First link of a wafer robot's arm. Origin on the shoulder axis, at the top of the 162 mm turret below; z up.
- Shoulder: drive flange 82 mm across, top at z = 3, six M4 threads and a 4 mm dowel on 71 mm; above it a 55 mm bearing to z = 9.
- Elbow, 177.8 mm out: 20 mm post, foot at z = 7.5, three M3 threads on 13.4 mm; bearing inner rings, 23.8 mm across, rest at z = 9.5.
- 8 mm belt at z = 9.75 to 17.75, on pulleys up to 48 mm across; it pulls the axes together with 332 N.
- Belt tensioner: 4 mm pivot pin at (128.9, −19.9), M4 lock screw from below at (105.9, −19.9), which moves 1.4 mm each way along y. Its spring, 10 mm across and 26 mm long as fitted, pushes on the link with 52 N at (70.9, −42.9), z = 14.5.
- Bridge over the shoulder pulley: M3 at (0, ±52), z = 18.5.
- 2.5 mm hose and 2 mm cable reach the post beneath its pulley.
- Next link sweeps over at z = 29; tilting moment there 9 N m.
- Clean room; closed, but opens for service.
- 200 a year.

Belt, hose and tensioner fill the inside, so the link is a trough with a separate lid, milled from solid aluminium 6061-T6. It is 27 mm deep, 1 mm clear of the turret and of the next link. The outline tapers from the turret's 162 mm to 57 mm, wide where the moment is largest.

The floor follows the joints. At the shoulder it is 8 mm: a 2 mm recess centres the flange, and 6 mm seats the bearing. It is 5 mm in the middle and 6 mm under the post, where a raised boss carries the inner rings and a bore locates the post's foot. A slot in that floor leads hose and cable under the pulley.

The belt runs in a 55 mm channel. Round pockets lighten the thick flanks beside the shoulder. A short slot through the floor lets the lock screw follow the tensioner. Three bosses hold the lid by screws from below, so the top stays smooth.

CAD program (CadQuery, mm):

```python
"""Upper arm. Its origin is on its underside, 1 mm above the brief's, so heights here are 1 mm less."""

import math
import cadquery as cq

TIGHT = 0.02  # interference of a press fit
SEAT = 0.03  # play of the shoulder's bearing, which is bonded into the link
NIP = 0.2  # a seat is this much shorter than its bearing pair, so that the screws clamp the rings; the pairs are bought matched in width
LEAD_IN = 0.5
PITCH = {1.6: 0.35, 2: 0.4, 2.184: 0.454, 2.5: 0.45, 3: 0.5, 4: 0.7, 5: 0.8, 6: 1, 7: 1}  # 2.184 is #2-56 UNC
TAP_DRILL = {1.6: 1.25, 2: 1.6, 2.184: 1.75, 2.5: 2.05, 3: 2.5, 4: 3.3, 5: 4.2, 6: 5, 7: 6}
CLEAR = {1.6: 1.8, 2: 2.4, 2.184: 2.6, 3: 3.4, 4: 4.5, 5: 5.5, 6: 6.6}
COUNTERBORE = {2: 4.3, 3: 6, 4: 7.5, 5: 9.5}
FLAT_HEAD = {1.6: (3, 0.9), 2: (4.48, 1.3), 3: (6.72, 2)}
TURRET_D = 162
COUPLING_D, COUPLING_PCD, COUPLING_PILOT = 82, 71, 2
LINK = 177.8
LINK_W = 57.15
LINK_H = 27
FLOOR, JOINT_PAD, JOINT_PAD_X, COVER_T, ROOM_R = 5, 6, 135, 2.5, 25.5  # the floor is thicker round a joint's post
COVER_Z = LINK_H - COVER_T
BOSS_Z = 17.5
BOSS_D = 9
BOSS_SINK = 7
COVER_RIM = 1.5
ARM_BOSSES = [(72, -53), (72, 53), (143, 11)]
ARM_LAND = 8
ARM_CHANNEL = 27.5
BRIDGE_Z = BOSS_Z
BRIDGE_PITCH = 104
TEETH_Z = 8.5
STEADY_OD = 55
JOINT_BORE = 20
POST_Z = 6.5
POST_SHOULDER = 23.5
POST_PCD = 13.4
CABLE_SLOT_Z = 3.5
ROLLER_TRAVEL = 2.5
LEVER_PIVOT = (-40, 6)
LEVER_LOCK = (-17, 6)
LEVER_SEAT = (18, 3)
LOCK_SINK = 2.4
IDLER_Y = {"upper": -13.9, "fore": -9.9}  # the roller's centre, with belts of 168 and 156 teeth


def polar(r, angle):
    return r * math.cos(math.radians(angle)), r * math.sin(math.radians(angle))


def circle_of(pcd, count, start=0):
    return [polar(pcd / 2, start + 360 * k / count) for k in range(count)]


def at_height(z):
    return cq.Workplane("XY", origin=(0, 0, z))


def stepped(*steps):
    """A hole from (diameter, depth) steps, the widest first; a third number chamfers that step's mouth."""
    outline, top = [(0, 0)], 0
    for d, depth, *lead in steps:
        outline += [(d / 2 + lead[0], -top), (d / 2, -top - lead[0])] if lead else [(d / 2, -top)]
        outline.append((d / 2, -depth))
        top = depth
    outline.append((0, -top))
    return cq.Workplane("XZ").polyline(outline).close().revolve(360, (0, 0), (0, 1))


def panel(x0, x1, y0, y1, r, z0, z1):
    """A block with round corners."""
    return (
        cq.Workplane("XY", origin=((x0 + x1) / 2, (y0 + y1) / 2, z0))
        .rect(x1 - x0, y1 - y0)
        .extrude(z1 - z0)
        .edges("|Z")
        .fillet(r)
    )


def discs(d, points, z0, z1):
    return at_height(z0).pushPoints(points).circle(d / 2).extrude(z1 - z0)


def link_outline(r0, r1, z0, z1):
    """Two circles a link apart, and their tangents."""
    lean = 90 - math.degrees(math.asin((r0 - r1) / LINK))
    (x0, y0), (x1, y1) = polar(r0, lean), polar(r1, lean)
    return (
        at_height(z0)
        .moveTo(x0, y0)
        .threePointArc((-r0, 0), (x0, -y0))
        .lineTo(LINK + x1, -y1)
        .threePointArc((LINK + r1, 0), (LINK + x1, y1))
        .close()
        .extrude(z1 - z0)
    )


COUPLING_DOWEL = polar(COUPLING_PCD / 2, 150)
UNDERSIDE = cq.Workplane(cq.Plane((0, 0, 0), (1, 0, 0), (0, 0, -1)))  # its y runs the other way


def joint_seat(link):
    """At a link's far end: the boss that locates a post, its screws, and the cables' way in under the pulley."""
    return (
        link.union(discs(POST_SHOULDER, [(LINK, 0)], JOINT_PAD, TEETH_Z))
        .cut(stepped((JOINT_BORE, TEETH_Z - POST_Z + NIP, 0.3)).translate((LINK, 0, TEETH_Z)))
        .cut(panel(JOINT_PAD_X - 6, LINK + 3, -2.75, 2.75, 2.7, CABLE_SLOT_Z, TEETH_Z))
        .copyWorkplane(UNDERSIDE)
        .pushPoints([(LINK + x, -y) for x, y in circle_of(POST_PCD, 3)])
        .cskHole(CLEAR[3], FLAT_HEAD[3][0], 90, POST_Z)
    )


def on_lever(idler, x, y):
    """A point of the idler's lever, as its link has it."""
    return LINK / 2 - x, IDLER_Y[idler] - y


def cover_seats(link, bosses, idler):
    """The cover's bosses, the lever's pivot, and the slot of its lock screw, which is reached from outside."""
    travel = round(2 * ROLLER_TRAVEL * (1 - LEVER_LOCK[0] / LEVER_PIVOT[0]), 1)
    lock = cq.Workplane("XY").pushPoints([on_lever(idler, *LEVER_LOCK)])
    return (
        link.union(discs(BOSS_D, bosses, FLOOR, BOSS_Z))
        .copyWorkplane(UNDERSIDE)
        .pushPoints([(x, -y) for x, y in bosses])
        .cboreHole(CLEAR[3], COUNTERBORE[3], BOSS_SINK, BOSS_Z)
        .cut(discs(4 - TIGHT, [on_lever(idler, *LEVER_PIVOT)], 0, FLOOR))
        .cut(lock.slot2D(travel + CLEAR[4], CLEAR[4], 90).extrude(FLOOR))
        .cut(lock.slot2D(travel + 8.2, 8.2, 90).extrude(LOCK_SINK))
    )


IDLER_SPRING = dict(wire=1.3, outer=10, active_coils=12, free_length=42.5, fitted_length=26)  # 52 N tensions the elbow's belt to 168 N; its peak torque needs 153

x, y = on_lever("upper", *LEVER_SEAT)
arm = (
    link_outline(TURRET_D / 2, LINK_W / 2, 0, LINK_H)
    .faces(">Z")
    .edges()
    .chamfer(0.3)
    .cut(link_outline(TURRET_D / 2 - COVER_RIM, LINK_W / 2 - COVER_RIM, COVER_Z, LINK_H))
    .cut(link_outline(TURRET_D / 2 - 4, ROOM_R, BOSS_Z, LINK_H))
    .cut(panel(0, LINK - 2, -ARM_CHANNEL, ARM_CHANNEL, 12, ARM_LAND, LINK_H))  # the belt's channel
    .cut(panel(46, LINK - 2, -ARM_CHANNEL, ARM_CHANNEL, 12, JOINT_PAD, LINK_H))
    .cut(panel(54, JOINT_PAD_X, -ARM_CHANNEL, ARM_CHANNEL, 4.5, FLOOR, LINK_H))
    .cut(discs(2 * ROOM_R, [(LINK, 0)], JOINT_PAD, LINK_H))
    .cut(discs(88, [(0, 0)], ARM_LAND, LINK_H))
    .cut(panel(x - 8, x + 8, y - IDLER_SPRING["fitted_length"], y, 3, ARM_LAND, LINK_H))  # the idler spring's seat
    .cut(discs(28, [polar(61.5, angle) for angle in (-48, 48, 120, 160, 200, 240)], FLOOR, LINK_H))
)

coupling_seat = stepped((COUPLING_D, COUPLING_PILOT, LEAD_IN), (STEADY_OD + SEAT, ARM_LAND, 0.3))
arm = (
    arm.cut(coupling_seat.rotate((0, 0, 0), (1, 0, 0), 180))
    .cut(discs(CLEAR[4], circle_of(COUPLING_PCD, 6), 0, ARM_LAND))
    .cut(discs(4.02, [COUPLING_DOWEL], 0, ARM_LAND))
)

bridge_screw = stepped((3, 7.5), (TAP_DRILL[3], 7.5 + round(2 * PITCH[3], 1)))
for side in (-1, 1):
    arm = arm.cut(bridge_screw.translate((0, side * BRIDGE_PITCH / 2, BRIDGE_Z)))

arm = joint_seat(arm)
arm = cover_seats(arm, ARM_BOSSES, "upper")

result = arm
```
